Design the adjustable half of a waist closure. The buckle's plug must move along it, so that one belt fits many wearers.

Datum: the joint of the closed buckle, with distances towards the wearer's right, at a waist of 954 mm.
- The plug's bar is at 9.7 mm, and its outer end at 18 mm.
- The belt's padded end starts at 97 mm and has 10 mm of binding.
- A keeper 25 mm long sits on the belt at 185 mm, with 3.0 mm of height under it.
- The slots take webbing up to 26 mm wide.
- A loose loop of tape, 20 mm long, holds the free end to the strap in front of the pad. It passes two plies, not three.

From this setting the closure must take in 60 mm and let out 130 mm. The free end must stay tidy and must not slip out of the plug. Allow for a 300 N hand pull, wet use and regular washing. Build rate: 3,000 a year.

I use one length of polyester webbing, 25 × 1.2 mm. It is sewn to the belt from 115 to 153 mm, which gives a 38 mm seam just behind the binding. From there it runs to the plug, round its bar and back over itself.

The tail ends at 278 mm, with the last 17 mm turned back as a stop. Letting out can go on until that stop pushes the loose loop against the plug: 278 - 17 - 20 - 18 = 223 mm. Taking in ends when the plug pushes the loop against the seam: 115 - 20 - 18 = 77 mm. Both are beyond what is asked.

Past the seam the tail drops to the belt's face and runs under the keeper. The turned end is 2.5 mm thick when pressed flat, so it can be drawn through the 3.0 mm. The strip is hot cut from the coil.

The free end moves along the belt by twice what the plug does. Let out by more than 53 mm, it leaves the keeper, and the loose loop alone holds it. Taken in by 60 mm, it reaches 278 + 2 × 60 = 398 mm. Left straight, it would hang 200 mm past the keeper, with nothing to hold it. So the wearer draws the tail out of the keeper, doubles it, and pushes the fold back under from the front: two plies, 2.5 mm, in the 3.0 mm. With the turned end left in front of the keeper, at 140 mm, the fold lies at (398 + 140) / 2 = 269 mm, about 70 mm past the keeper. The turned end keeps it from working further back: on top of the tail it makes three plies, 3.8 mm, which catch at the keeper. The same fold tidies the 80 mm that stand past the keeper at the datum setting. It must be drawn out again before the belt is let out. The model below draws the tail straight.

CAD program (CadQuery, mm):

```python
"""Waist strap."""

import math
import cadquery as cq

BINDING, BINDING_W = 1.5, 10  # how high a bound edge swells over the mesh, and how far the tape laps each face
WEB, WEB_W = 1.2, 25  # webbing
PLY = WEB + 0.1  # from one layer of webbing to the next
TACK = 38  # sewn length of a loaded end
STOP_L = 17
EASY_BEND, TIGHT_BEND = 6, 2  # radii of a strap's middle layer
FRONT_HALF, FRONT_BEND, FRONT_R, FRONT_RUN = 15, 18, 60, 100  # the same at the breastbone and at the belly
PAD_GAP = 42
WAIST_BEND, WAIST_R = 72, 56
SNAP_H = 8
SNAP_L = 49
SNAP_SOCKET = 31  # length of the socket
SNAP_SLOT = 3.5  # length of a strap slot
SNAP_BAR = 3.2  # width of a strap bar
FRONT_BUCKLE = 21  # from the buckle's joint to the bend beside the middle
WAIST_TAIL = 278  # drawn straight; the wearer doubles the spare and tucks the fold under the keeper

# The rolls of the surface round the body, each as (start, angle, radius)
FRONT_WIDTH = math.radians(FRONT_BEND) * FRONT_R
SECOND_ROLL = FRONT_BUCKLE + FRONT_WIDTH + 2 * FRONT_HALF
FRONT_ROLLS = [
    (FRONT_BUCKLE, FRONT_BEND, FRONT_R),
    (SECOND_ROLL, FRONT_BEND, FRONT_R),
    (SECOND_ROLL + FRONT_WIDTH + FRONT_RUN, WAIST_BEND, WAIST_R),
]
FRONT_MIDDLE = FRONT_BUCKLE + FRONT_WIDTH + FRONT_HALF
FRONT_PAD = FRONT_MIDDLE + PAD_GAP + BINDING_W


def polar(length, heading):
    return cq.Vector(length * math.cos(math.radians(heading)), length * math.sin(math.radians(heading)))


def at(x, z):
    """The place, as worn, of a point x along the flats of the surface and z out from it."""
    place, heading, here = cq.Vector(0, 0), 0, 0
    for start, angle, radius in FRONT_ROLLS:
        if x <= start:
            break
        axle = place + polar(start - here, heading) + polar(radius, heading - 90)
        heading -= angle
        place = axle + polar(radius, heading + 90)
        here = start + math.radians(angle) * radius
    return place + polar(x - here, heading) + polar(z, heading + 90)


def over(roll, z, way):
    """The station of a strap that goes round a roll, its middle layer z out from the surface."""
    start, _, radius = roll
    return start, -radius, -way * (radius + z)


def thread(stations):
    """The ends, end headings and bends of a strap that is drawn taut along its stations (x, z, radius).

    A positive radius turns left. Each bend is (centre, radius, heading before it, turn)."""
    places = [(at(x, z), radius) for x, z, radius in stations]
    headings = []
    for (here, radius), (there, next_radius) in zip(places, places[1:]):
        step = there - here
        offset = max(-1, min(1, (next_radius - radius) / step.Length))
        headings.append(math.degrees(math.atan2(step.y, step.x) - math.asin(offset)))
    bends = []
    for (place, radius), before, after in zip(places[1:-1], headings, headings[1:]):
        if radius:
            turn = (after - before) % math.copysign(360, radius)
        else:
            turn = (after - before + 180) % 360 - 180
            radius = math.copysign(EASY_BEND if abs(turn) < 30 else TIGHT_BEND, turn)
            place = place + polar(radius / math.cos(math.radians(turn / 2)), before + turn / 2 + 90)
        bends.append((place, radius, before, turn))
    return (places[0][0], headings[0]), (places[-1][0], headings[-1]), bends


def webbing(stations, width=WEB_W, thickness=WEB):
    """A straight length of webbing, threaded along its stations."""
    (first, setting_out), (last, arriving), bends = thread(stations)
    half = thickness / 2
    corner = first + polar(half, setting_out + 90)
    outline = cq.Workplane("XZ").moveTo(corner.x, corner.y)
    for side, way in ((half, 1), (-half, -1)):
        for centre, radius, before, turn in bends[::way]:
            start, middle, end = [
                centre + polar(radius - side, before + k * turn - 90) for k in (0, 0.5, 1)
            ][::way]
            outline = outline.lineTo(start.x, start.y).threePointArc(middle, end)
        tip, heading = (last, arriving) if way == 1 else (first, setting_out)
        corner = tip + polar(side, heading + 90)
        outline = outline.lineTo(corner.x, corner.y)
        if way == 1:
            corner = tip + polar(-side, heading + 90)
            outline = outline.lineTo(corner.x, corner.y)
    return outline.close().extrude(width / 2, both=True)


# Heights of the strap's middle layer
sewn = WEB / 2
doubled = PLY + WEB / 2
bound = BINDING + WEB / 2
led_back = BINDING + PLY + WEB / 2

wrap = 2.5
bar_x = SNAP_L - SNAP_SOCKET - 1.5 * SNAP_BAR - SNAP_SLOT
low = wrap - PLY + WEB / 2
buckle_z = BINDING + PLY
end = FRONT_PAD + TACK + 9

strap = webbing([
    # Sewn to the right pad
    (FRONT_PAD + TACK + 8, sewn, 0),
    (FRONT_PAD + 8, sewn, 0),
    (FRONT_PAD + 1, bound, 0),
    over(FRONT_ROLLS[1], bound, -1),
    over(FRONT_ROLLS[0], bound, -1),
    # Threaded through the plug
    (bar_x, buckle_z + low, -wrap),
    (bar_x, buckle_z + SNAP_H - low, -wrap),
    # Led back over itself
    (bar_x + wrap, led_back, 0),
    over(FRONT_ROLLS[0], led_back, 1),
    over(FRONT_ROLLS[1], led_back, 1),
    (FRONT_PAD + 1, led_back, 0),
    (FRONT_PAD + 9, doubled, 0),
    (end, doubled, 0),
    (end + 8, sewn, 0),
    over(FRONT_ROLLS[2], sewn, 1),
    # Turned back on itself so that it can't run out of its buckle
    (WAIST_TAIL, WEB / 2 + TIGHT_BEND, TIGHT_BEND),
    (WAIST_TAIL - 9, doubled, 0),
    (WAIST_TAIL - STOP_L, doubled, 0),
])

result = strap
```
